A steering flap on a submersible turns on this shaft, which brings it up to 3.2 N m when the servo stalls and must pull out without opening the oil-filled drive. Measured outward from the hull axis, the drive offers a socket of 5 mm across flats, hexagonal, 8 mm deep with its mouth at 44.5; the outer pivot is a bush of 4 mm bore from 135.3 to 141.3, with free depth to 145. The flap is 11 mm thick at the hinge, reaches out to 132.8 there, is bored to suit the shaft and has a locking screw at 68. Flap and shaft may drift 2.5 mm outward, all of it in sea water, and twenty shafts are needed a year.

The hexagon is the weak section. It sees 3,200/(0.188 × 5³) = 136 MPa in shear, or 236 equivalent. Annealed 316 could yield, so the shaft is turned from cold-drawn 316 bar of 400 MPa yield, which also stands sea water.

The hexagon starts at 37 and sits 7.5 mm deep. With all 2.5 mm of drift taken, 5 mm still engage. It is 4.99 mm across flats, a push fit that keeps play at the flap small.

The body is 6 mm round, the bar's own size, and leaves 2.4 mm of flap on each side of a 6.2 mm bore. From 61 outward a flat 1 mm deep turns the flap through a matching bore and takes the locking screw. At 132.75 the shaft steps down to a 3.95 mm journal, which ends at 141.

The model, in build123d:

```python
"""Flap shaft."""

import math
from functools import cache
from build123d import *

SIXFOLD = (0, 60, 120, 180, 240, 300)


def sin(angle):
    return math.sin(math.radians(angle))


def cos(angle):
    return math.cos(math.radians(angle))


def outline(points, plane=Plane.XY):
    """A face through points; a third number makes the way to that point an arc of that radius, positive clockwise."""
    with BuildSketch() as sketch:
        with BuildLine():
            for a, b in zip(points, [*points[1:], points[0][:2]]):
                RadiusArc(a[:2], b[:2], b[2]) if len(b) > 2 else Line(a[:2], b[:2])
        make_face()
    return plane * sketch.sketch


FITTING_LOW = 136
FITTING_T = 14.4
FLAP_TIP = 150
FLAP_SHAFT_D, FLAP_FLAT, FLAP_FLAT_FROM, JOURNAL_D = 6, 2, 62, 4
BUSH_L = 6
BUSH_FLANGE_T = 0.75
FLAP_END_PLAY = 2.5  # the moulded shell and the welded fin lie between the flap's two pivots: they shrink by 1 at depth, and may stand 1.3 low as made
FLAP_NOTCH = (-FITTING_T / 2 - 0.8, FITTING_LOW - BUSH_FLANGE_T - FLAP_END_PLAY)


def hexagon(across, low, high):
    return extrude(Plane.XY.offset(low) * Face(Wire.make_polygon([(across / 2 / cos(30) * cos(a), across / 2 / cos(30) * sin(a)) for a in SIXFOLD])), high - low, mode=Mode.PRIVATE)


STUB_BEARING_Z = (27, 32)
STUB_HEAD = (STUB_BEARING_Z[1] + 5, 44.5)
SOCKET_HEX = 5
SOCKET_DEEP = 8
FLAP_SHAFT_Z, JOURNAL_PLAY = (STUB_HEAD[1] - SOCKET_DEEP + 0.5, FITTING_LOW + BUSH_L - 1), 0.05
HEX_PLAY = 0.01  # each hexagon is stoned to a push fit in its own stub; with the linkage, the flap has 0.5 degrees of play each way
JOURNAL = [(FLAP_NOTCH[1], FLAP_SHAFT_D / 2), (FLAP_NOTCH[1], (JOURNAL_D - JOURNAL_PLAY) / 2), (FLAP_SHAFT_Z[1] - 0.5, (JOURNAL_D - JOURNAL_PLAY) / 2), (FLAP_SHAFT_Z[1], JOURNAL_D / 2 - 0.5)]


@cache
def make_flap_shaft():  # of cold-drawn bar, 400 MPa: a stalled servo puts 235 MPa on its hexagon
    with BuildPart() as shaft:
        revolve(outline([(0, STUB_HEAD[1]), (FLAP_SHAFT_D / 2, STUB_HEAD[1]), *[(r, z) for z, r in JOURNAL], (0, FLAP_SHAFT_Z[1])], Plane.XZ), Axis.Z)
        add(hexagon(SOCKET_HEX - HEX_PLAY, FLAP_SHAFT_Z[0], STUB_HEAD[1]))
        with Locations((0, FLAP_FLAT, FLAP_FLAT_FROM - 1)):
            Box(FLAP_SHAFT_D, 2, FLAP_TIP, align=(Align.CENTER, Align.MIN, Align.MIN), mode=Mode.SUBTRACT)
    return shaft.part


result = make_flap_shaft()
```
